When the swinging table of a pallet changer reaches the floor, an inductive switch on the base must report it. Design the target on the table's side. The datum is the switch's axis with the table down.

- The switch is 18 mm across, senses steel at up to 8 mm, and faces the table's side from 17 mm away. The working gap should be about 5 mm.
- The table turns about a pivot 590 mm above and 220 mm behind the datum. The target arrives from the front and should just pass the switch's axis.
- Two M8 threads in the table's side are 38.5 and 58.5 mm ahead of the datum and 10 mm below it. Screw heads are 8 mm high.
- The trip point must be adjustable on site: the table's lip, 1,415 mm ahead of the pivot, settles differently on each floor.
- One per machine, 40 a year.

An inductive switch wants steel, and the 17 mm space less a 5 mm gap gives the thickness: 12 mm plate, laser cut in S355 and zinc plated.

The plate is 85 × 44 mm. Its rear edge passes the switch's axis by 4 mm, and its height covers the whole 18 mm face. The screw heads stand 3 mm further out than that face, so they must never reach it; the plate's length bridges the distance from the screws to the switch.

Both screws share one slot, 9 mm wide and 45 mm long. Two screws in a line keep the plate from turning, and the slot lets it slide 8 mm either way. At the lip that moves the trip point by 8 × 1,415 / 590 = 19 mm up or down.

The part in build123d (millimetres):

```python
"""Switch flag, about its middle, which lies 38.5 mm ahead of the switch's axis and 10 mm below it with the table down; x points to the rear, y up and z toward the switch."""

from build123d import *

UP = (0, 0, 1)
PLATE = 12
CLEAR = {6: 6.6, 8: 9, 10: 11, 12: 13.5, 16: 17.5, 20: 21, 24: 25}
SUNK_HEAD = 17.9  # ISO 10642 M8
DRILL_POINT = 0.3  # height of a 118 degree point, in diameters
SWITCH_FLAG = (85, 44)
FLAG_SCREWS = (-20, 0)
FLAG_SETTING = 8
LEAD_IN = 0.5


def at(origin, z_dir=UP, x_dir=None):
    return Location(Plane(origin, x_dir=x_dir, z_dir=z_dir))


ON_BASE = (Align.CENTER, Align.CENTER, Align.MIN)


def pilot_depth(bore):
    """How deep the tap drill's full diameter goes in a blind hole."""
    return bore.depth + 3 * bore.pitch


def drill(bores):
    """Cuts the holes into the piece that is being built."""
    for bore in bores:
        with Locations(at(bore.at, bore.way)):
            Cylinder(bore.d / 2, bore.depth, align=ON_BASE, mode=Mode.SUBTRACT)
            if bore.kind == "sunk":
                Cone(SUNK_HEAD / 2, 0, SUNK_HEAD / 2, align=ON_BASE, mode=Mode.SUBTRACT)
            if bore.kind == "reamed":
                for z, turn in ((0, 0), (bore.depth, 180)):
                    with Locations(Pos(0, 0, z) * Rot(turn, 0, 0)):
                        Cone(bore.d / 2 + LEAD_IN, bore.d / 2, LEAD_IN, align=ON_BASE, mode=Mode.SUBTRACT)
            if bore.kind == "blind":
                core = bore.d - bore.pitch
                Cylinder(core / 2, pilot_depth(bore), align=ON_BASE, mode=Mode.SUBTRACT)
                with Locations((0, 0, pilot_depth(bore))):
                    Cone(core / 2, 0, DRILL_POINT * core, align=ON_BASE, mode=Mode.SUBTRACT)


def plate(sketch, thickness, bores=()):
    """A flat piece about its middle plane."""
    with BuildPart() as piece:
        extrude(sketch, amount=thickness / 2, dir=UP, both=True)
        drill(bores)
    return piece.part


with BuildSketch() as shape:
    RectangleRounded(*SWITCH_FLAG, 2)
    with Locations((sum(FLAG_SCREWS) / 2, 0)):
        SlotCenterToCenter(FLAG_SCREWS[1] - FLAG_SCREWS[0] + 2 * FLAG_SETTING, CLEAR[8], mode=Mode.SUBTRACT)

result = plate(shape.sketch, PLATE)
```
